When a pool robot's pump stops, the dirt in its filter basket must not fall back out of the inlet; a check valve is wanted that the flow opens with as little loss as possible. Water at 13 m³/h rises through an opening of 142 by 22 mm in a level plastic ledge 2.5 thick. Three 4.2 holes, 50 apart, lie in a row 4 outside one long edge of the opening, and the ledge's outline, about 150 by 35, limits the size. It works in chlorinated water with grit and leaves, has to be replaceable without tools, and is needed 60,000 times a year.

A sheet of rubber that bends along one edge needs no hinge for grit to jam. EPDM stands chlorine, and being slightly heavier than water it sinks shut by itself.

The sheet is 150 by 35 and only 1.2 thick, so the stream lifts it easily. It covers the opening by 4 at the ends and 2.5 along the free edge, and the dirt's own weight presses it onto the ledge.

Three plugs are moulded on in line with the holes. Each has a 4 mm stem as long as the ledge is thick and a tapered head of 5.4, which is pulled through the 4.2 hole by hand and then holds. The head alone would leave nothing to grip: its tip enters the hole by only 1.3 before it jams, and so ends 1.2 short of the ledge's underside. Each head therefore has a tail on its tip, 2.4 thick and 10 long, of which about 9 then sticks out below the ledge to pull on. The rubber gives enough for the heads to strip from a simple shut mould.

The part in CadQuery (millimetres):

```python
"""Inlet flap, drawn upside down: its plugs stand up from the x axis, and in use point down through the ledge."""

import cadquery as cq

WALL = 2.5
INLET_W = 140
INLET_L = 25
FLAP_PLUGS = (-50, 0, 50)
FLAP_PLUG_Y = -11
TAIL = 10  # on each plug's tip, to pull it through by hand


def rubber_plugs(body, places, face, grip):
    """Stems with barbed heads, pulled by their tails through a wall of that grip."""
    plug = (
        cq.Workplane("XZ")
        .polyline([
            (0, face),
            (2, face),
            (2, face + grip),
            (2.7, face + grip),
            (2.7, face + grip + 0.8),
            (1.2, face + grip + 3),
            (1.2, face + grip + 3 + TAIL),
            (0, face + grip + 3 + TAIL),
        ])
        .close()
        .revolve(360, (0, 0), (0, 1))
    )
    for x, y in places:
        body = body.union(plug.translate((x, y, 0)))
    return body


flap = (
    cq.Workplane("XY")
    .center(0, FLAP_PLUG_Y)
    .rect(INLET_W + 10, INLET_L + 10)
    .extrude(-1.2)
    .edges("|Z")
    .fillet(6)
)
flap = rubber_plugs(flap, [(x, 0) for x in FLAP_PLUGS], 0, WALL)

result = flap
```
